- Closes the right flank of a low driverless carrier. Fitters take it off to grease the lift and to change a wheel.
- Datum: the middle of the vehicle's length, and the floor.
- Behind it: a flat steel frame that ends 246 mm up, but only 192 up in a notch over the middle 104. It has M3 threads at ±170 and ±260, 228 up, their mouths countersunk to 4 mm, and M5 threads at ±110, 91 and 121 up.
- Over it: a steel rub strip, whose M5 screws pass through the panel.
- At its ends: painted covers that begin at ±290 and run from 23 to 308 up. The panel continues their surface, with nothing standing proud above the strip.
- Inside the top edge: a skirt moves up and down 7 mm behind the outer surface.
- Hands touch the top edge. Forklift aisles, dust; 200 a year.

A flat flank that is to match painted covers can be plain sheet: 1.5 mm DC01, cut by laser and painted. It is 579 long, which leaves 0.5 mm at each cover, and 285 high.

The frame supports it up to 246 mm, so the top 62 stands free; over the frame's notch it is 116. I fold the top edge back in an open hem with a 12 mm flat. The hem stiffens the free edge and gives hands a round one. It is 4.6 deep in all, so the moving skirt keeps 2.4 mm.

Near the top, four countersunk M3 screws sit flush. Such a head is 1.9 deep, more than the sheet, and a countersink down to a normal 3.4 hole would cut right through it to a knife edge. I make the holes 5 mm, so that 0.66 of straight wall remains under the cone. The last 0.3 of the head goes into the countersunk mouth of the frame's thread. Lower down, four 5.5 holes let the strip's screws through, and the strip clamps the panel.

CAD program (build123d, mm):

```python
"""Right panel. x runs along the vehicle from its middle, y up from the panel's lower edge, 23 above the floor; the outer face is z = 0."""

from build123d import *

SKIN = 1.52
CLEAR = {3: 3.4, 4: 4.5, 5: 5.5, 6: 6.6, 8: 9}  # clearance holes, ISO 273
SIDES = (-1, 1)  # the two signs, for what is mirrored


def quad(x, y):
    return [(i * x, j * y) for j in SIDES for i in SIDES]


def around(centres, pattern):
    return [(x + u, y + v) for x, y in centres for u, v in pattern]


BODY_Z0 = 23
BODY_Z1 = 308
BODY_H = BODY_Z1 - BODY_Z0
SEAM_Y, SEAM_GAP, HEM = 290, 0.5, 12
STRIP_Z = 106
STRIP_SCREWS = quad(303, 15) + quad(110, 15)
SIDE_SCREWS, SIDE_HOLE = [(y, 228) for y in (-260, -170, 170, 260)], 5  # flush and painted; the wide hole leaves a land under the countersink
DOCK_SCREW_Y, DOCK_SCREW_Z = 120, 11  # for the opposite flank's panel, like all CONTACT values; not cut here
CONTACT_Z = 224
CONTACT_SCREWS = quad(71, 12)
CONTACT_WINDOW = (104, 64)


def spots(frames, points, z=0, under=False):
    """A place at each point in each frame; under: upside down, for what goes in from the far side."""
    return [frame * Pos(*point, z) * Rot(180 * under, 0, 0) for frame in frames for point in points]


ORIGIN = [Pos()]
DOCK_SCREWS = [(-DOCK_SCREW_Y, CONTACT_Z + s * DOCK_SCREW_Z) for s in SIDES]
DOWN = (Align.CENTER, Align.CENTER, Align.MAX)


def drill(places, d, depth, sink=None, counterbore=None):
    """Holes down from each place; sink: the screw size of a countersink (ISO 10642); counterbore: diameter and depth."""
    with Locations(*places):
        Cylinder(d / 2, depth, align=DOWN, mode=Mode.SUBTRACT)
        if sink:
            Cone(d / 2, 1.12 * sink, 1.12 * sink - d / 2, align=DOWN, mode=Mode.SUBTRACT)
        if counterbore:
            Cylinder(counterbore[0] / 2, counterbore[1], align=DOWN, mode=Mode.SUBTRACT)


def top(points, z):
    return spots(ORIGIN, points, z)


def slab(width, length, radius, z0, z1, at=(0, 0), mode=Mode.ADD, plane=Plane.XY):
    """A rounded rectangle, raised from z0 to z1."""
    with BuildSketch(plane.offset(z0)) as sketch:
        with Locations(at):
            RectangleRounded(width, length, radius)
    extrude(sketch.sketch, amount=z1 - z0, mode=mode)


contact = False

with BuildPart() as part:
    with BuildSketch(Plane.YZ):  # the hem along its top
        with Locations((BODY_H - 1.5 * SKIN, -1.5 * SKIN)):
            Circle(1.5 * SKIN)
            Circle(0.5 * SKIN, mode=Mode.SUBTRACT)
            Rectangle(2 * SKIN, 4 * SKIN, align=(Align.MAX, Align.CENTER), mode=Mode.SUBTRACT)
            with Locations((0, SKIN)):
                Rectangle(BODY_H - 1.5 * SKIN, SKIN, align=(Align.MAX, Align.CENTER))
            with Locations((0, -SKIN)):
                Rectangle(HEM, SKIN, align=(Align.MAX, Align.CENTER))
    extrude(amount=SEAM_Y - SEAM_GAP, both=True)
    drill(top(around([(0, STRIP_Z - BODY_Z0)], [p for p in STRIP_SCREWS if abs(p[0]) < SEAM_Y]), 0), CLEAR[5], SKIN)
    drill(top(around([(0, -BODY_Z0)], SIDE_SCREWS), 0), SIDE_HOLE, SKIN, sink=3)
    if contact:
        drill(top(around([(0, CONTACT_Z - BODY_Z0)], CONTACT_SCREWS) + around([(0, -BODY_Z0)], DOCK_SCREWS), 0), CLEAR[5], SKIN)
        slab(*CONTACT_WINDOW, 8, -SKIN, 0, at=(0, CONTACT_Z - BODY_Z0), mode=Mode.SUBTRACT)

result = part.part
```
